- Seals a plastic air hood to a steel shelf inside a scrubber's dirty-water tank. The hood leads air from a float valve to the vacuum motor.
- Datum: the motor inlet's centre; y runs toward the float valve.
- Shelf: flat stainless sheet, with a 52 mm hole at the datum and a 44 mm hole at y 142.
- Hood: flange 82 wide, from y -54 to 196, corners 8; its hollow is 58 wide, from y -29 to 171, with round ends.
- M4 screws at x ±32, y -45 and 187.
- When the float shuts, the full 18 kPa acts across the joint. A leak would let foam past it into the motor.
- Damp air, detergent, 0 to 40 °C; opened for service.
- 300 a year.

Only four screws at the ends press this joint, and the hood's long sides are thin plastic. The seal must therefore be soft enough to follow them. I cut it from 3 mm closed-cell EPDM sponge of a soft grade, which stands water and detergents, and let the screws squeeze it to 2.4, a fifth of its thickness. That takes up to 0.035 MPa, or some 330 N over its 9400 mm², and once the float shuts, the suction pulls the hood down as well. Solid EPDM won't do: it would want at least 0.8 MPa, or 7.5 kN, and the hood's sides would bow off it in the 232 mm between the screws.

Its outline follows the flange, so a fitter sees at once whether it lies right. The opening matches the hood's hollow, 58 × 200. That leaves 12 mm of rubber along the sides and 25 at the ends, where the screws pass. It also clears the 52 mm inlet by at least 3 mm, so no edge hangs into the air stream.

The four 4.5 mm holes let the screws locate it during assembly, without glue, and it comes off whole when the motor is serviced. A flat die cuts outline, opening and holes in one stroke, and a moulded seal would need a tool of its own.

The model, in CadQuery:

```python
"""Hood gasket."""

import cadquery as cq

CLEAR = 4.5  # clearance holes, ISO 273

PANEL_WALL = 3
GASKET_T = 3
GASKET_GAP = 2.4
FLOAT_Y = 142
HOOD_PLAN = (64, FLOAT_Y + 64, 30)  # width, length, corner radius
HOOD_FLANGE = (82, FLOAT_Y + 108, 8)
HOOD_SCREWS = [(x, y) for y in (-45, FLOAT_Y + 45) for x in (-32, 32)]

base = cq.Workplane("XY", origin=(0, 0, -GASKET_GAP))

width, length, radius = HOOD_FLANGE
flange = (
    base.center(0, FLOAT_Y / 2)
    .rect(width, length)
    .extrude(GASKET_T)
    .edges("|Z")
    .fillet(radius)
)

width, length, radius = HOOD_PLAN
opening = (
    base.center(0, FLOAT_Y / 2)
    .rect(width - 2 * PANEL_WALL, length - 2 * PANEL_WALL)
    .extrude(GASKET_T)
    .edges("|Z")
    .fillet(radius - PANEL_WALL)
)

holes = base.pushPoints(HOOD_SCREWS).circle(CLEAR / 2).extrude(GASKET_T)

result = flange.cut(opening).cut(holes)
```
